In a busway joint, two of these plates grip the blades of two sections and carry current from one to the other. Each takes 800 A. There are four poles, so eight plates per joint and 16,000 a year.

From the bolt's axis: the blades are tinned copper, 144 mm high and 4 mm thick, and end 26 mm to the left and right. They need 30 mm or more of flat lap. Two plates and a blade fill a 14 mm slot between insulators. The plate hangs on an insulator's collar, 38 mm square with 4 mm corners. Ramps on the insulator, 4 mm high, start 62.5 mm to each side; ledges lie 72.5 mm above and below.

The joint is lowered over the blades while slack, so they come in edge first from below, sometimes from the end, and never quite in line. The clamp is 29 to 38 kN, depending on the nut's friction.

Copper, tinned like the blades, keeps the contact resistance low. The slot sets the thickness: (14 - 4) / 2 = 5 mm. Beside the hole 105 x 5 mm remains, which carries 800 A at 1.5 A/mm².

I make the plate 124 x 144 mm, just inside the ramps and ledges and as high as the blades. The hole is 38.5 mm square, so the plate slides on the collar but can't turn.

A bevel of 1.5 x 2.6 mm runs all round the contact face, at 30 degrees. It starts 3.5 mm above the insulator, below the tops of the 4 mm ramps, so a blade slides from ramp to bevel without meeting an edge. The flat lap is 62 - 26 - 2.6 = 33.4 mm.

At 16,000 a year a compound die pays: it blanks and pierces in one stroke. The bevel is then milled, and the plate tumbled and tinned.

CAD program (CadQuery, mm):

```python
"""Splice plate. Its bevelled face lies on the blades."""

import math

import cadquery as cq

HEIGHT = 160
SHEET = 1.5
STRIP_H = 6
FILM = 0.5
SPLICE_L, SPLICE_T, SPLICE_R = 124, 5, 5
LEAD_IN, LEAD_IN_L = 1.5, 2.6  # at 30 degrees, from below the tops of the guides
COLLAR, COLLAR_R = 38, 4  # 18 of creepage from this plate to the earthed steel housing; IEC 61439 asks 16 at most for 1000 V
PLAY = 0.5
BAR_H = HEIGHT - 2 * (SHEET + STRIP_H + FILM)

outline = cq.Sketch().rect(SPLICE_L, BAR_H).vertices().fillet(SPLICE_R).reset()
opening = cq.Sketch().rect(COLLAR + PLAY, COLLAR + PLAY).vertices().fillet(COLLAR_R).reset()

plate = (
    cq.Workplane("XY")
    .placeSketch(outline)
    .extrude(SPLICE_T - LEAD_IN)
    .union(
        cq.Workplane("XY", origin=(0, 0, SPLICE_T - LEAD_IN))
        .placeSketch(outline)
        .extrude(LEAD_IN, taper=math.degrees(math.atan2(LEAD_IN_L, LEAD_IN)))
    )
    .cut(cq.Workplane("XY").placeSketch(opening).extrude(SPLICE_T))
)

result = plate
```
